A robot's hollow forearm holds a steel drive tube that turns at up to 1,800 rpm. An 8 mm air hose and a 4.8 mm signal cable lie loose in the same space. Keep them off the tube along its whole way through the forearm.

Positions run along the tube's axis from the elbow pivot. The drive tube is 50.8 mm in diameter, and 55 mm behind −14. A shaft seal's housing begins at −58, and the guard should end just short of it. The forearm's end walls, at 74 to 92 and at 1,388 to 1,414, can be bored to suit whatever you design; nothing may stand out of the front one. Between them the forearm's bore narrows to 114 mm. The guard doesn't turn and carries only its own weight and the lines' shaking. Yearly need: 600.

A plain round tube does this, so I look for a stock size and only saw it to length: drawn aluminium, 63.5 mm outside with a 1.587 mm wall.

Its 60.3 mm bore leaves 4.8 mm round the drive tube and 2.7 mm round the 55 mm portion. Outside it, at least 25 mm remains to the forearm's wall, ample for the 8 mm hose. It runs from −52 to 1,413, so it stops 6 mm before the seal's housing and 1 mm inside the front wall's face. Both end walls are bored to 63.8 mm, and a gap-filling retaining compound bonds the tube there, so that it can neither turn nor slide.

Between the two end walls it spans 1,296 mm. Its own weight of 8.2 N/m bends it 0.03 mm there, so the thin wall is stiff enough and no support is needed midway. Steel would only add weight to the forearm.

The part in CadQuery (millimetres):

```python
"""Shaft guard."""

import cadquery as cq

FOREARM_LONG = 1590
WRIST_NECK = 170
FOREARM_END = FOREARM_LONG - WRIST_NECK
GUARD_D, GUARD_WALL, GUARD_FROM, GUARD_TO = 63.5, 1.587, -52, FOREARM_END - 7  # keeps the tool lines off the drive tube
d = GUARD_D
bore = GUARD_D - 2 * GUARD_WALL
z0 = GUARD_FROM
z1 = GUARD_TO

tube = (
    cq.Workplane("XY")
    .workplane(offset=z0)
    .circle(d / 2)
    .circle(bore / 2)
    .extrude(z1 - z0)
)

result = tube
```
